The clear domed cover of a drinking bottle needs an opaque band in the customer's colour, and 200,000 bands a year go on by hand. Measured from the dome's centre, the cover's outside is a sphere of 33.5 mm radius above a shoulder at 21 mm height, and an oval crown of 28.7 × 37.7 mm rises through the middle. Behind, at one end of the oval's length, two hinge knuckles grow out of the dome within 11 mm of its middle line and rise to 21.6 mm, just above the shoulder. Four slots in the shoulder, on the diagonals, run from 24.05 to 26.1 mm from the axis and are 4.6 mm wide; on the outer side of each is a ledge whose underside lies at 16.6 mm, with free room below it down to 11 mm beyond 24.9 mm from the axis. The band sees handling and washing but no working load.

With no working load, the band needs only to fit closely and stay on. PP bends enough for snap clips and takes colour well. The band is a 1.4 mm shell on the same 33.5 mm sphere as the dome, 55 mm across at its foot, with a 29 × 38 mm oval opening for the crown.

Four clips, 4 mm wide and 1.2 mm thick, reach through the slots. Their barbs catch about 0.5 mm under the ledges with 0.2 mm of play, so moulding error doesn't stop them from snapping home.

A barb under a closed ring would need a slide in the tool. Here the band's edge has a notch above each clip, so the cavity half reaches straight down and forms the barb. Two plain halves then make the part. Between the notches, the lower edge rises by 1.4 mm in front and behind. Behind, that clears the hinge knuckles by 0.8 mm.

The model, in CadQuery:

```python
"""Cover trim; z counts from 11 mm below the dome's centre."""

import math

import cadquery as cq

PLAY = 0.2
RIM_R = 31.7
COVER_SHOULDER = (27.9, 32)
DOME_Z = 11
DOME_R = 33.5
TRIM_T = 1.4
CROWN_A = 14.5
CROWN_B = 19
TRIM_R, TRIM_TOP, ARCH_W, ARCH_H, NOTCH_R, NOTCH_W = 27.5, 41.8, 38, 1.4, 26, 9
CLIPS, CLIP_ANGLE, CLIP_W = 4, 45, 4
CLIP_T, CLIP_Z, CLIP_NOSE, BARB = 1.1, 27.6, 2, 0.45


def clip_angles():
    return [CLIP_ANGLE + k * 360 / CLIPS for k in range(CLIPS)]


def trim_arch():
    """The trim's lower edge rises in front and behind, between the notches."""
    low, high = COVER_SHOULDER[1] - 1, COVER_SHOULDER[1] + ARCH_H
    top_w = ARCH_W - 2 * (high - low) / math.tan(math.radians(40))
    return (
        cq.Workplane("XZ")
        .polyline([(-ARCH_W / 2, low), (ARCH_W / 2, low), (top_w / 2, high), (-top_w / 2, high)])
        .close()
        .extrude(RIM_R, both=True)
    )


foot_z, outer_r = COVER_SHOULDER[1], DOME_R + TRIM_T
notch = (
    cq.Workplane("XY", origin=(NOTCH_R, 0, foot_z))
    .polyline([(0, -CLIP_W / 2 - 0.6), (1.5, -NOTCH_W / 2), (1.5, NOTCH_W / 2), (0, CLIP_W / 2 + 0.6)])
    .close()
    .extrude(TRIM_TOP - foot_z)
    .edges("|Z")
    .edges("<X")
    .fillet(1.5)
)
ring = (
    cq.Workplane("XY", origin=(0, 0, foot_z))
    .circle(TRIM_R)
    .ellipse(CROWN_A, CROWN_B)
    .extrude(TRIM_TOP - foot_z)
)
for angle in clip_angles():
    ring = ring.cut(notch.rotate((0, 0, 0), (0, 0, 1), angle))

dome = cq.Workplane("XY", origin=(0, 0, DOME_Z))
trim = dome.sphere(outer_r).cut(dome.sphere(DOME_R)).intersect(ring).cut(trim_arch())

# Clips; each barb lies under a notch
root_z, barb_z, tip_z = foot_z + 2, CLIP_Z - PLAY, CLIP_Z - PLAY - CLIP_NOSE
clip_front = (
    cq.Workplane("YZ")
    .polyline([(-CLIP_W / 2, root_z), (0.15 - CLIP_W / 2, tip_z), (CLIP_W / 2 - 0.15, tip_z), (CLIP_W / 2, root_z)])
    .close()
    .extrude(RIM_R)
)
clip = (
    cq.Workplane("XZ")
    .polyline([
        (NOTCH_R - CLIP_T - 0.15, root_z),
        (NOTCH_R - CLIP_T, tip_z),
        (NOTCH_R - 0.3, tip_z),
        (NOTCH_R + 0.15 + BARB, barb_z - 0.4),
        (NOTCH_R + 0.15 + BARB, barb_z),
        (NOTCH_R + 0.05, barb_z),
        (NOTCH_R, root_z),
    ])
    .close()
    .extrude(CLIP_W, both=True)
    .intersect(clip_front)
)
for angle in clip_angles():
    trim = trim.union(clip.rotate((0, 0, 0), (0, 0, 1), angle))

result = trim
```
